The iris of a microscope condenser has eight steel blades 0.05 mm thick, and each needs a pin at both ends, on opposite faces, fixed for good in a 1.0 mm hole; that makes 16 identical pins per condenser and 32,000 a year. One pin of each blade turns in a 1.6 mm hole, 2 mm deep, in the base below, and the other is driven by a slot 1.6 mm wide and 1.8 mm deep in the ring above, while up to five layers of blades share a 0.5 mm gap that grows to 0.7 mm when the ring lifts, and neighbouring blades slide across the face behind each pin. The lever takes at most 2 N at 36 mm from the axis, so each driven pin carries about 2 × 36/(8 × 15) = 0.6 N, indoors at 10 to 40 °C.

The pin must hold in steel foil and leave nothing behind it that catches the next blade. A 1 mm end passes through the blade and is riveted over into a head only 0.03 mm high, which thins from 1 mm across to a feather edge at 1.5 mm, so blades ride over it. Brass C260 is soft enough to swage without distorting the foil, and 32,000 a year pays for cold heading.

The 1.5 mm body has 0.1 mm of play in hole and slot, and its shoulder backs the blade. At 1.5 mm long it stays 0.3 mm off the slot's bottom. With the blade at the far side of a 0.7 mm gap, 1.5 − 0.65 = 0.85 mm is still engaged. A 0.15 mm chamfer leads it in.

Strength is no issue: 0.6 N at the tip puts 0.9 N mm on the 1 mm rivet, about 9 MPa.

The model, in build123d:

```python
"""Blade pin."""

from build123d import *

EDGE = 0.3  # broken edges and lead-ins
BLADE_T = 0.05
PIN_D = 1.5
PIN_L = 1.5
RIVET_D, RIVET_HEAD_H = 1, 0.03  # the head is swaged out to a feather edge, so that the next blades ride over it


def rims(part, *places):
    """The round edges about the z axis at each (diameter, height)."""
    return [e for e in part.edges().filter_by(GeomType.CIRCLE) for d, z in places
            if abs(2 * e.radius - d) + (e.arc_center - Vector(0, 0, z)).length < 0.001]


UP, DOWN = (Align.CENTER, Align.CENTER, Align.MIN), (Align.CENTER, Align.CENTER, Align.MAX)

with BuildPart() as pin:
    Cylinder(PIN_D / 2, PIN_L, align=DOWN)
    chamfer(rims(pin, (PIN_D, -PIN_L)), EDGE / 2)
    Cylinder(RIVET_D / 2, BLADE_T, align=UP)
    with Locations((0, 0, BLADE_T)):
        Cone(PIN_D / 2, RIVET_D / 2, RIVET_HEAD_H, align=UP)

result = pin.part
```
